Under a robot, the pedestal's top plate has a round opening of 420 mm through which fitters reach cables and screws. It needs a lid.

- The lid goes on from below, against the plate's rolled underside, with liquid gasket between them.
- Six M6 threads in the plate, evenly spaced on a 470 mm circle.
- One person holds it overhead with one hand while starting the first screw, so it should weigh less than 6 kg.
- It keeps out dust and splashes (IP54) and carries nothing but itself.
- There is free space all round, to a diameter of 700 mm.
- It comes off only for service. 1,000 a year, painted.

A lid that carries nothing can be a flat disc. The only questions are how far it laps and how thick it is.

At 500 mm across it covers the opening by 40 mm all round. The screws stand 25 mm outside the opening's edge and 15 mm inside the lid's, so gasket lies on both sides of them.

In 3 mm steel it weighs 4.6 kg, light enough for one hand. It is also stiff enough to press the gasket between screws that are 235 mm apart. Thinner sheet would bow there more easily; 4 mm would weigh just over 6 kg.

Disc and holes are laser-cut from S235 in one go. The holes are 6.6 mm. The edges are broken, since the lid is handled overhead, and then it is painted.

The model, in build123d:

```python
"""Hatch lid, drawn lying flat: z = 0 is its gasket face, and +z points down once it is fitted.
The screws' plane is measured from the top of the pedestal's plate; the lid uses only their spots and size."""

import math
from typing import NamedTuple
from build123d import *

WAYS = {"+X": (1, 0, 0), "-X": (-1, 0, 0), "+Y": (0, 1, 0), "-Y": (0, -1, 0), "+Z": (0, 0, 1), "-Z": (0, 0, -1)}
CENTRE = ((0, 0),)
PITCH = {3: 0.5, 4: 0.7, 5: 0.8, 6: 1, 8: 1.25, 10: 1.5, 12: 1.75, 16: 2, 20: 2.5}
CLEARANCE = {3: 3.4, 4: 4.5, 5: 5.5, 6: 6.6, 8: 9, 10: 11, 12: 13.5, 16: 17.5, 20: 22}
HEAD = {3: 5.5, 4: 7, 5: 8.5, 6: 10, 8: 13, 10: 16, 12: 18, 16: 24, 20: 30}


def facing(way, x=0, y=0, z=0):
    """The plane through a point that looks along an axis."""
    return Plane((x, y, z), (0, 0, 1) if "X" in way else (1, 0, 0), WAYS[way])


def polar(r, angle, x=0, y=0):
    return x + r * math.cos(math.radians(angle)), y + r * math.sin(math.radians(angle))


def circle_of(count, pcd, start=0):
    return tuple(polar(pcd / 2, start + k * 360 / count) for k in range(count))


class Cut(NamedTuple):
    """A machined feature; the plane looks out of the metal.
    Above the plane, depth high: flat (d by core), face (a disc), spigot (a ring round a boss of diameter core), back (the same, behind a flange).
    Below it: seat (a bore with a lead-in; its floor is open to core), sink (flat bottom), slot (d wide and core long, along x, with a lead-in), drill, ream, tap (with its pitch, if it is fine)."""
    kind: str
    at: Plane
    d: float
    depth: float
    core: float = 0
    spots: tuple = CENTRE
    pitch: float = 0


class Bolts(NamedTuple):
    """A set of socket screws; the plane is the joint face, and looks toward their heads. washer is the thickness of a captive washer, where there is one."""
    at: Plane
    spots: tuple
    size: int
    length: float
    grip: float
    washer: float = 0

    def tapped(self):
        return Cut("tap", self.at, self.size, self.length - self.grip - self.washer + 2 * PITCH[self.size], spots=self.spots)

    def clear(self, at=None):
        return Cut("drill", (at or self.at).offset(self.grip), CLEARANCE[self.size], self.grip + 0.5, spots=self.spots)

    def sunk(self, depth, at=None, d=None):
        return Cut("sink", (at or self.at).offset(self.grip + depth), d or HEAD[self.size] + 2, depth, spots=self.spots)


TOP_PLATE = 30
HATCH_LID = 500
LID_SHEET = 3
HATCH_BOLTS = Bolts(facing("-Z", z=-TOP_PLATE), circle_of(6, 470), 6, 12, LID_SHEET)


def discs(d, spots=CENTRE):
    with BuildSketch() as sketch:
        with Locations(*spots):
            Circle(d / 2)
    return sketch.sketch


def slab(sketch, z0, z1, at=Plane.XY, mode=Mode.ADD, taper=0, edges=(0, 0)):
    """Extrudes a sketch from z0 to z1 over a plane; edges rounds its first and its last rim."""
    with BuildPart() as feature:
        extrude(sketch.moved(Pos(0, 0, z0)), abs(z1 - z0), dir=(0, 0, 1 if z1 > z0 else -1), taper=taper)
        for z, radius in zip((z0, z1), edges):
            if radius:
                fillet(feature.edges().filter_by_position(Axis.Z, z - 0.01, z + 0.01), radius)
    return add(feature.part.moved(at.location), mode=mode)


sketch = discs(HATCH_LID)
thickness = LID_SHEET
bolts = HATCH_BOLTS

with BuildPart() as piece:
    slab(sketch, 0, thickness)
    slab(discs(CLEARANCE[bolts.size], bolts.spots), 0, thickness, mode=Mode.SUBTRACT)

result = piece.part
```
